Where a motor's power lead enters its outlet, we need a seal round the jacket that also closes the gateway. It must keep out splashes and can't creep out when the lead is moved.

The lead is 6.5 across, with its middle 7.8 above the housing. The gateway is an arch round that middle, 9 wide, and its legs spread 3° toward the open bottom. The bottom is closed by a flat gasket, whose top lies 0.8 above the housing once the screws are tight. Measured back from the outlet's front edge, there is room from 0 to 4.8. A cross slot in the outlet, from 1.8 to 3.7, is about 20 wide and 11.5 high above the housing.

The outlet is lowered over lead and seal from above. Expect long spells near 100 °C; 30,000 a year.

The gap between jacket and arch is (9 - 6.5) / 2 = 1.25 mm. I make the rubber wall 1.55, so the outlet squeezes it by 0.3, about a fifth, all round the arch. The hole is the jacket's own 6.5, and that squeeze closes it on the lead.

The outside repeats the arch with its 3° legs, so the outlet slides down over it and tightens only at the end. Its flat foot stands on the gasket at 0.8.

A flange 1.7 thick and 16 wide sits in the cross slot, with 0.1 free on each side at its foot and next to none at its top. It stands out about 3 mm beyond the arch and holds the grommet against push and pull. The block runs from 1.2 to 4.6, so there is sealing length on both sides of the flange.

It is moulded in NBR, since the flange and the shaped arch can't be cut from sheet. Its ageing near 100 °C has to be tested.

CAD program (OpenSCAD, mm):

```openscad
// Power grommet.

$fn = 96;
eps = 0.01;

SQUEEZED = 0.8;
GROMMET_SQUEEZE = 0.3;  // a fifth of its wall
POWER_GRIP = [1.2, 4.6];
POWER_CABLE = 6.5;
POWER_CABLE_Z = 7.8;
POWER_SLOT = 9;
POWER_SPREAD = 3;
POWER_CATCH = [1.9, 3.6];

function polar(r, degrees) = [r * cos(degrees), r * sin(degrees)];

// Stands an XY profile up in the YZ plane and extrudes it along x over the span.
module along_x(span) {
    translate([span[0], 0, 0])
        rotate([90, 0, 90])
            linear_extrude(span[1] - span[0])
                children();
}

// A cable's gateway: round at the top about the cable's middle, with legs that spread from it at a tangent.
module arch(width, low, middle, spread) {
    side = polar(width / 2, spread);
    top = middle + side[1];
    foot = side[0] + (top - low) * tan(spread);
    steps = $fn / 2;
    polygon(concat(
        [[-foot, low], [foot, low]],
        [for (i = [0 : steps])
            [0, middle] + polar(width / 2, spread + i * (180 - 2 * spread) / steps)]
    ));
}

low = SQUEEZED;
middle = POWER_CABLE_Z;
span = POWER_GRIP;
flange_span = POWER_CATCH;
flange = [16, SQUEEZED, 10.5];  // width, bottom, top

difference() {
    union() {
        along_x(span)
            arch(POWER_SLOT + 2 * GROMMET_SQUEEZE, low, middle, POWER_SPREAD);
        along_x(flange_span)
            translate([-flange[0] / 2, flange[1]])
                square([flange[0], flange[2] - flange[1]]);
    }
    along_x([span[0] - eps, span[1] + eps])
        translate([0, middle])
            circle(d = POWER_CABLE);
}
```
